Hanging from a robot's tool changer, this piece holds a small plate with two suction cups well below it. The changer's lower half bears on the top end with a 46 mm face, which has a 9 mm centre hole behind a 7 mm web and two 3.1 mm pin holes 8 mm either side of the axis; the cup plate bears on the bottom end with the same three holes and is 8 mm thick, and its cups must line up with the changer's pins. When parked, the tool hangs in a slot 25 mm wide with 285 mm free below the changer's face. Each cup pulls 11 N at 42 mm from the axis, the arm can carry 3 kg in all, and 300 pieces are needed a year for dry indoor use.

The parking slot sets the diameter: 24 mm bar leaves 0.5 mm a side. At 232 mm long, a solid 6061 stem weighs about 0.28 kg; steel would weigh 0.8 kg, over a quarter of what the arm may carry.

Each end has an M8 thread 16 mm deep on the axis. An M8 × 20 screw reaches 13 mm into it through the changer's web and 12 mm through the cup plate. Two 3 mm reamed holes, 8 mm either side, take pins that fix the direction. One loaded cup bends the joint with 11 × 0.042 = 0.46 N m, which the M8 screw's clamping holds. Both pairs lie in one plane, so the cups line up with the changer.

Bright bar needs no turning on its diameter. It is faced, chamfered 1 mm and drilled, and the pin holes are reamed in a jig.

The part in OpenSCAD (millimetres):

```openscad
// Suction stem.

$fn = 96;
eps = 0.01;

// M8 thread
thread_d = 8;
thread_depth = 16;
thread_pitch = 1.25;
tap_drill = 6.8;
run_out = 2.5;  // pitches of drilled hole under a blind thread

// two of them clock each joint of a tool
tool_dowel_d = 3;
tool_dowel_length = 8;
tool_dowel_x = 8;
dowel_depth = tool_dowel_length / 2 + 0.5;
dowel_drill = tool_dowel_d - 0.2;

stem_d = 24;
suction_stem = 232;
stem_chamfer = 1;

// A hole down from z = 0, with its narrower core drilled deeper.
module blind_hole(d, depth, core_d, core_depth) {
    translate([0, 0, -depth])
        cylinder(d = d, h = depth + eps);
    translate([0, 0, -core_depth])
        cylinder(d = core_d, h = core_depth + eps);
}

module stem_section(length) {
    r = stem_d / 2;
    c = stem_chamfer;
    polygon([[0, -length], [r - c, -length], [r, c - length], [r, -c], [r - c, 0], [0, 0]]);
}

// Thread and dowel holes of one end, with z out of the metal.
module end_holes() {
    blind_hole(thread_d, thread_depth, tap_drill, thread_depth + run_out * thread_pitch);
    for (s = [-1, 1])
        translate([s * tool_dowel_x, 0, 0])
            blind_hole(tool_dowel_d, dowel_depth, dowel_drill, dowel_depth + 1);
}

module stem(length) {
    difference() {
        rotate_extrude()
            stem_section(length);
        end_holes();
        translate([0, 0, -length])
            rotate([180, 0, 0])
                end_holes();
    }
}

stem(suction_stem);
```
